This slider carries a glue gun up and down an enclosed screw module; 40 are needed a year. Depths count from the screw's axis. Two guide blocks present their faces 14 mm behind it, at 26 mm either side, each with M3 threads on a 20 mm square. The ball nut enters from above: body 24 x 30 mm, flange 10 mm thick, four M4 screws on a 32 mm circle, 30° off the crosswise line. The gun's plate bolts on 23 mm in front, with M4 screws at ±58 across and ±22 in height, and 4 mm dowels at ±58 mid-height. The module's side walls stand from 40.5 to 47 mm either side and end 9 mm in front. A fixed cover, 64 mm wide, lies from 18 to 21 mm in front. End stops are 201 mm apart, and travel must be at least 130 mm. A 6 x 4 mm magnet faces up, 27 mm beside the screw. Load: 61 N hanging 69 mm in front, and 400 N peak from the screw.

The load sits outside the module and the nut inside, so the slider has to reach round a fixed cover. Between wall edge and cover there are 9 mm. A 7 mm web passes there with 1 mm free on each side, and ends in two pads that stand 2 mm in front of the cover.

It is milled from one 6061 block, from the back and the front, and then bored for the nut. One piece keeps guide faces, nut and gun pads in line without joints.

The body is 79 mm wide, 1 mm clear of each wall. A height of 66 mm leaves 135 mm of travel. The nut's bore is 24.6 mm, so that the nut can centre itself on its screw before it is tightened. Eight M3 screws go through the body into the guide blocks, with heads sunk 4 mm to clear the cover. The pads are 21 mm deep, enough for M4 threads of 10 mm and pressed dowels.

The model, in CadQuery:

```python
"""Z slider. The origin is at mid-height, 35 mm behind the screw's axis; the front is toward -Y, and Z is up."""

import math
import cadquery as cq

PITCH = {3: 0.5, 4: 0.7, 5: 0.8, 6: 1.0, 8: 1.25}  # ISO 261, coarse
CORE = {3: 2.5, 4: 3.3, 5: 4.2, 6: 5.0, 8: 6.8}
CLEARANCE = {3: 3.4, 4: 4.5, 5: 5.5, 6: 6.6, 8: 9.0}  # ISO 273, medium
COUNTERBORE = {3: 6.2, 4: 8.0, 5: 9.5, 6: 11.0}
LEAD_IN = 0.5
TIGHT = 0.02
NUT_PLAY = 0.6  # a ball nut is centred on its screw, and then tightened
POINT = 0.3  # length of a drill's point, in diameters


def pair(u, v):
    return [(-u, v), (u, v)]


def grid(u, v, du=0, dv=0):
    return [(du + a * u, dv + b * v) for b in (-1, 1) for a in (-1, 1)]


def circle(diameter, angles, du=0, dv=0):
    return [(du + diameter / 2 * math.cos(math.radians(a)), dv + diameter / 2 * math.sin(math.radians(a))) for a in angles]


def mirrored(half):
    """An outline that is symmetric about u = 0, from its right half."""
    return [*half, *[(-u, v) for u, v in reversed(half)]]


BLOCK_HEIGHT, BLOCK_HOLES = 13, 20  # MGN12H miniature rail and block
NUT_SCREW, NUT_BODY, NUT_LENGTH, NUT_FLANGE_LENGTH = 12, 24, 40, 10  # 12 x 5
NUT_CIRCLE, NUT_ANGLES = 32, (-30, 30, 150, 210)
MAGNET_D, MAGNET_L = 6, 4
DOWEL_D, DOWEL_L = 4, 12
Z_BASE = 8
Z_RAIL_X = 26
Z_SCREW_Y = -35
Z_BUFFER_X = 27
Z_SLIDER_L = 66
Z_SLIDER_W = 132
Z_SLIDER_BODY_W = 79
Z_SLIDER_PAD = 17
Z_SLIDER_FACE, Z_SLIDER_WEB, Z_SLIDER_WRAP = -58, (-52, -45), -37
Z_BLOCK_FACE, Z_BLOCK_SCREW_SEAT = -Z_BASE - BLOCK_HEIGHT, -48
Z_BLOCK_SCREWS = [p for x in (-Z_RAIL_X, Z_RAIL_X) for p in grid(BLOCK_HOLES / 2, BLOCK_HOLES / 2, x)]
GUN_PLATE_SCREWS, GUN_PLATE_DOWELS = grid(58, 22), pair(58, 0)


def cutter(steps):
    """A tool of (diameter, depth) steps that runs down from the origin."""
    profile = [(0, 0), *((d / 2, -depth) for d, depth in steps)]
    return cq.Workplane("XZ").polyline(profile).close().revolve(360, (0, 0), (0, 1)).val()


def tapped(size, depth):
    core, floor = CORE[size], depth + 2 * PITCH[size]
    return cutter([(size, 0), (size, depth), (core, depth), (core, floor), (0, floor + POINT * core)])


def reamed(d, depth):
    below = [(d - 0.2, depth), (d - 0.2, depth + 1), (0, depth + 1 + POINT * (d - 0.2))]
    return cutter([(d + 2 * LEAD_IN, 0), (d, LEAD_IN), (d, depth), *below])


def make_z_slider():
    outer, inner, body, (web_front, web_back), half = Z_SLIDER_W / 2, Z_SLIDER_W / 2 - Z_SLIDER_PAD, Z_SLIDER_BODY_W / 2, Z_SLIDER_WEB, Z_SLIDER_L / 2
    section = mirrored([(inner, web_front), (inner, Z_SLIDER_FACE), (outer, Z_SLIDER_FACE), (outer, Z_SLIDER_WRAP), (inner, Z_SLIDER_WRAP),
                        (inner, web_back), (body, web_back), (body, Z_BLOCK_FACE)])
    top = cq.Workplane("XY", origin=(0, 0, half))
    web = cq.Workplane("XZ", origin=(0, web_front, 0))
    face = cq.Workplane("XZ", origin=(0, Z_SLIDER_FACE, 0))
    nut_thread = tapped(4, 12)
    plate_thread = tapped(4, 10)
    dowel_hole = reamed(DOWEL_D - TIGHT, DOWEL_L / 2)

    slider = cq.Workplane("XY").polyline(section).close().extrude(half, both=True)

    # ball nut and screw
    slider = (
        slider.copyWorkplane(top)
        .pushPoints([(0, Z_SCREW_Y)])
        .cboreHole(NUT_SCREW + 4, NUT_BODY + NUT_PLAY, NUT_LENGTH - NUT_FLANGE_LENGTH + 2)
        .faces(">Z")
        .edges("%CIRCLE")
        .chamfer(LEAD_IN)
    )
    slider = (
        slider.copyWorkplane(top)
        .pushPoints(circle(NUT_CIRCLE, NUT_ANGLES, dv=Z_SCREW_Y))
        .cutEach(lambda loc: nut_thread.moved(loc), True)
    )

    # buffer magnet
    slider = slider.copyWorkplane(top).pushPoints([(Z_BUFFER_X, Z_SCREW_Y)]).hole(MAGNET_D + 0.1, MAGNET_L)

    # screws into the guide blocks
    slider = (
        slider.copyWorkplane(web)
        .pushPoints(Z_BLOCK_SCREWS)
        .cboreHole(CLEARANCE[3], COUNTERBORE[3], Z_BLOCK_SCREW_SEAT - web_front)
    )

    # gun plate screws and dowels
    slider = slider.copyWorkplane(face).pushPoints(GUN_PLATE_SCREWS).cutEach(lambda loc: plate_thread.moved(loc), True)
    slider = slider.copyWorkplane(face).pushPoints(GUN_PLATE_DOWELS).cutEach(lambda loc: dowel_hole.moved(loc), True)
    return slider


result = make_z_slider()
```
